- This wall closes the front left side of a field robot's electrical cabinet. A mirrored wall closes the front right side, and a removable cover closes the rest.
- Datum: x forward from the rear face of a post, y left from the post's middle, z up from the underside of the cabinet's floor. The post measures 60 × 80 mm.
- Floor plate: top at z 3. Its edge runs at y 200 to x −30, then straight to x 56, y 40.
- Roof plate: underside at z 402. Its edge runs at y 230 to x −46, then straight to x 56, y 40.
- The cover reaches forward to x −80 over a gasket. Two M5 screws at x −92.5, z 40 and 365 hold it, and it comes off for service.
- The gasket needs a flat seat with nothing standing proud.
- Rain, dust and hosing. Annual need: 150.

The floor and roof edges have the same angle in plan, so two flat panels with one bend between them fit both. I cut the wall from 2 mm 304 and fold it once, by about 62°. The bend line leans back 16 mm from floor to roof, which keeps the front panel flat.

The wall starts at x −105, so the cover laps it by 25 mm and the gasket has a seat. Its outer face stops 0.65 mm under the roof plate. The side panel leans, so its square-cut top edge rises by 0.15 mm towards the inside: with only 0.15 mm over the outer face it would touch the plate, and the wall would have no room to slip in. Now 0.5 mm is left at the tightest place, a gap that the weld fills. The wall is then welded to both plates, and also up its front edge to the post, where a slit would let hosed water in. Under the gasket, from x −105 to −80, the welds to the plates are ground flush.

A thread cut in 2 mm sheet wouldn't last through repeated service, so the cover's screws go into M5 rivet nuts. Their 7 mm holes are countersunk to 9 mm, and the heads lie flush. These seats are drilled in a jig so that they match the cover.

The part in FreeCAD (millimetres):

```python
"""Left cabinet wall. The post's rear face, the brief's x 0, lies at x 430 here; y and z are the brief's."""

import math
import FreeCAD as App
import Part
from FreeCAD import Vector

REAR_Z = 725
REAR_H = 100
REAR_TOP = REAR_Z + REAR_H / 2
POST_W = 80
TOP_W = 60
TOP_Z = 1210
UNDER_TOP = TOP_Z - TOP_W / 2
CAB_SEAM = 350
CAB_LAP = 25
CAB_KNEE = 400
CAB_NOSE = 486
CAB_H = UNDER_TOP - REAR_TOP
CAB_LOW = 200
CAB_HIGH = 230
CAB_T = 3
CAB_SCREWS = (40, 365)
SUNK_RIVET_HOLE, SUNK_RIVET_HEAD, SHEET_WALL = 7, 9, 2  # M5 rivet nuts, flush in the wall


def rivet_seats(points, way):
    """Countersunk holes for M5 rivet nuts in a wall whose outside looks along way."""
    hole, head = SUNK_RIVET_HOLE / 2, SUNK_RIVET_HEAD / 2
    seats = []
    for p in points:
        seats.append(Part.makeCylinder(hole, 2 * SHEET_WALL, p, -way))
        seats.append(Part.makeCone(head, 0, head, p, -way))
    return seats


def folded(t, knee, laps, noses, r):
    """Sheet of thickness t with its outside through two flat outlines, bent on the knee that they share.
    r: the inside radius."""
    a, b = knee
    along = (b - a).normalize()
    normals = [along.cross(laps[0] - a).normalize(), (noses[0] - a).cross(along).normalize()]
    inward = [normals[0].cross(along), along.cross(normals[1])]
    angle = normals[0].getAngle(normals[1])
    setback = (r + t) * math.tan(angle / 2)

    solids, spans = [], []
    for ends, normal, into in zip((laps, noses), normals, inward):
        near = []
        for corner, end in zip(knee, ends):
            side = (end - corner).normalize()
            near.append(corner + side * (setback / side.dot(into)))
        spans.append([(p - a).dot(along) for p in near])
        flat = Part.Face(Part.makePolygon([near[0], near[1], ends[1], ends[0], near[0]]))
        solids.append(flat.extrude(normal * t))

    start = a + inward[0] * setback
    p = start + along * max(spans[0][0], spans[1][0])
    q = start + along * min(spans[0][1], spans[1][1])
    through = normals[0] * t
    section = Part.Face(Part.makePolygon([p, q, q + through, p + through, p]))
    bend = section.revolve(p + normals[0] * (r + t), -along, math.degrees(angle))
    return bend.fuse(solids).removeSplitter()


def cabinet_side(z):
    """Half width of the cabinet, and the x of its knee, at z above its floor."""
    y = CAB_LOW + (CAB_HIGH - CAB_LOW) * z / CAB_H
    return y, CAB_KNEE + (CAB_NOSE - CAB_KNEE) * (y - CAB_LOW) / (POST_W / 2 + 1 - CAB_LOW)


CAB_LEAN = Vector(0, CAB_H, CAB_LOW - CAB_HIGH).normalize()


def cabinet_screws():
    return [Vector(CAB_SEAM - CAB_LAP / 2, cabinet_side(z)[0], z) for z in CAB_SCREWS], CAB_LEAN


low, high = CAB_T, CAB_H - CAB_T - 0.65  # the leaning panel's top edge rises 0.15 towards the inside, and 0.5 is left to slip it in
(y0, k0), (y1, k1), lap, nose = cabinet_side(low), cabinet_side(high), CAB_SEAM - CAB_LAP, POST_W / 2 + 1

knee = [Vector(k0, y0, low), Vector(k1, y1, high)]
part = folded(SHEET_WALL, knee,
              [Vector(lap, y0, low), Vector(lap, y1, high)],
              [Vector(CAB_NOSE, nose, low), Vector(CAB_NOSE, nose, high)], r=2)
for seat in rivet_seats(*cabinet_screws()):
    part = part.cut(seat)

result = part
Part.show(result)
```
